Motor torque has to reach a planetary stage at the far end of a wheel hub, through the middle of other gears. Distances run outward from the end of the rotor's nose.

- Rotor: hexagon socket, 7 mm across flats, 10 deep.
- The way out: a 10 mm hole in a fixed web, then the 9 mm bore of a slower gear that ends at 38.
- Three planets: module 0.8, 27 teeth, 8 wide, at radius 18, from 39.1 to 47.1.
- A steel cap closes the hub at 51. It is fitted last, and it and the slower gear may limit end float.
- Torque 6.7 N m at peak; 3,000 rpm.
- The planets should share the load, and none of it should reach the motor's bearings.
- Grease; 600 a year.

For even sharing, the gear must find its own centre between the planets. So the shaft has no bearing, and a loose hexagon drives it: 6.94 mm in the 7 mm socket, engaged over nearly 10 mm. The shaft is 8 mm across, so milling the flats leaves the corners almost whole. Taken on its inscribed circle, the hexagon sees about 100 MPa at 6.7 N m.

At radius 18 and module 0.8, the sun has 18 teeth. They are 8.2 mm long, 0.1 mm over the planets at each end, and are hobbed in one piece with the shaft. Each mesh carries 310 N at peak. The whole shaft is 16MnCr5, case hardened for teeth and hexagon.

A 12 mm collar faces the slower gear and a ground 5 mm button faces the cap, with 0.2 mm of float at each. The button is small to keep rubbing speed low.

CAD program (FreeCAD, mm):

```python
"""Sun shaft. Z points outward from its inner end, which lies 9.7 mm inside the rotor's nose.

Values named _S are the brief's distances plus 128.
"""

import math
import FreeCAD as App
import Part
from FreeCAD import Vector

ROOT_R = 0.5
DISC_ROOM_S = 160
CAP_FLOOR_S = 179
INPUT_MODULE = 0.8
SUN_TEETH = 18
BACKLASH = 0.05
SHIM = 0.5
PLANET_FLOAT = 0.1
DISC_T = 6
DISC_S = DISC_ROOM_S + SHIM
INPUT_S = DISC_S + DISC_T
SPLINE_END_S = INPUT_S - SHIM
SUN_SHAFT_D, SUN_SHAFT_S, SUN_COLLAR_D, SUN_BUTTON_D, SUN_FLOAT = 8, 118.3, 12, 5, 0.2
HEX_AF = 7
HEX_L = 12
HEX_PLAY = 0.06
NEEDLE_BEARING_L = 8  # width


def polar(r, angle):
    return Vector(r * math.cos(math.radians(angle)), r * math.sin(math.radians(angle)), 0)


def flank(module, teeth, root, tip, thinner, steps=2):
    """(radius, half the tooth's angle in degrees) along a 20 degree involute, from its start to the tip diameter."""
    pressure = math.radians(20)
    base = module * teeth / 2 * math.cos(pressure)
    start = max(base, root / 2)
    first, last = (math.sqrt((r / base) ** 2 - 1) for r in (start, tip / 2))
    half = (math.pi * module / 2 - thinner) / (module * teeth) + math.tan(pressure) - pressure
    rolls = [first + (last - first) * math.sqrt(k / steps) for k in range(steps + 1)]
    return [(base * math.hypot(1, t), math.degrees(half - t + math.atan(t))) for t in rolls]


def gear(module, teeth):
    """Outline of a spur gear with a tooth on +x."""
    root, tip = module * (teeth - 2.5), module * (teeth + 2)
    side = flank(module, teeth, root, tip, BACKLASH * module)
    pitch = 360 / teeth
    foot = side[0][1]
    edges = []
    for k in range(teeth):
        middle = k * pitch
        lower, upper = ([polar(r, middle + way * a) for r, a in side] for way in (-1, 1))
        root_end = polar(root / 2, middle + foot)
        edges += [
            Part.LineSegment(polar(root / 2, middle - foot), lower[0]).toShape(),
            Part.Arc(*lower).toShape(),
            Part.Arc(lower[-1], polar(tip / 2, middle), upper[-1]).toShape(),
            Part.Arc(*upper[::-1]).toShape(),
            Part.LineSegment(upper[0], root_end).toShape(),
            Part.Arc(root_end, polar(root / 2, middle + pitch / 2), polar(root / 2, middle + pitch - foot)).toShape(),
        ]
    return Part.Face(Part.Wire(edges))


def z(s):
    return s - SUN_SHAFT_S


tip, collar, end = INPUT_MODULE * (SUN_TEETH + 2) + 1, z(SPLINE_END_S + SUN_FLOAT), z(CAP_FLOOR_S - SUN_FLOAT)
first, last = z(INPUT_S + SHIM), z(INPUT_S + SHIM + NEEDLE_BEARING_L + 2 * PLANET_FLOAT)

# Half section, with the end chamfer and the collar's root fillet
shaft_r = SUN_SHAFT_D / 2
chamfer = 0.8
fillet_start = Vector(shaft_r, 0, collar - ROOT_R)
fillet_middle = Vector(shaft_r + ROOT_R * (1 - math.sqrt(0.5)), 0, collar - ROOT_R * (1 - math.sqrt(0.5)))
fillet_end = Vector(shaft_r + ROOT_R, 0, collar)
before = Part.makePolygon([
    Vector(0, 0, 0),
    Vector(shaft_r - chamfer, 0, 0),
    Vector(shaft_r, 0, chamfer),
    fillet_start,
])
after = Part.makePolygon([
    fillet_end,
    Vector(SUN_COLLAR_D / 2, 0, collar),
    Vector(SUN_COLLAR_D / 2, 0, first),
    Vector(tip / 2, 0, first),
    Vector(tip / 2, 0, last),
    Vector(SUN_BUTTON_D / 2, 0, last),
    Vector(SUN_BUTTON_D / 2, 0, end),
    Vector(0, 0, end),
    Vector(0, 0, 0),
])
fillet = Part.Arc(fillet_start, fillet_middle, fillet_end).toShape()
section = Part.Face(Part.Wire(before.Edges + [fillet] + after.Edges))
shaft = section.revolve(Vector(0, 0, 0), Vector(0, 0, 1), 360)

shaft = shaft.common(gear(INPUT_MODULE, SUN_TEETH).extrude(Vector(0, 0, end)))

# Hexagon on the inner end
hex_r = (HEX_AF - HEX_PLAY) / 2 / math.cos(math.radians(30))
hexagon = Part.Face(Part.makePolygon([polar(hex_r, 60 * k) for k in range(6)] + [polar(hex_r, 0)]))
around = Part.makeCylinder(SUN_SHAFT_D, HEX_L).cut(hexagon.extrude(Vector(0, 0, HEX_L)))
shaft = shaft.cut(around)

result = shaft
Part.show(result)
```
